A thin aluminium tube, 27.9 mm outside and 26 mm inside, is the lower leg of a body-worn arm support. This part closes its lower end and joins it to a ball stud. The stud has an M8 × 1.25 thread that starts 2.5 mm above its 12 mm collar and ends 12 mm above it; the collar bears on this part's underside. The ball's centre lies 20 mm below that face. It passes up a push of 63 N and, at other times, about 20 N sideways. Inside the tube the first 30 mm above the collar are free. The joint to the tube is permanent, while the stud must screw out for service. Sweat reaches it. The yearly need is 600.

The part is round, so it is turned from 6061 bar, tapped M8 right through and anodised against sweat, with the thread masked.

A 3 mm head of the tube's own 27.9 mm diameter takes the push on the tube's end face, so the adhesive doesn't have to. Above it a 25.7 mm spigot leaves 0.15 mm all round for the bond. The plug is 13 mm long in all, which covers the stud's 12 mm and gives the spigot 10 mm in the tube. The spigot's middle lies 20 + 3 + 5 = 28 mm above the ball's centre, so the sideways load tips the joint with 20 N × 28 mm = 0.56 N m, which the spigot takes against the bore.

Both outer ends have a 0.8 mm chamfer; the upper one leads the spigot into the tube.

The part in FreeCAD (millimetres):

```python
"""Stem plug."""

import FreeCAD as App
import Part
from FreeCAD import Vector

STUD_THREAD = 8
STEM_D = 27.9
PLUG_HEAD, PLUG_L, PLUG_D = 3, 13, 25.7

head = Part.makeCylinder(STEM_D / 2, PLUG_HEAD)
plug = Part.makeCylinder(PLUG_D / 2, PLUG_L)
piece = head.fuse(plug).removeSplitter()

ends = [
    e for e in piece.Edges
    if abs(e.CenterOfMass.z) < 1e-4 or abs(e.CenterOfMass.z - PLUG_L) < 1e-4
]
piece = piece.makeChamfer(0.8, ends)
piece = piece.cut(Part.makeCylinder(STUD_THREAD / 2, PLUG_L))

result = piece
Part.show(result)
```
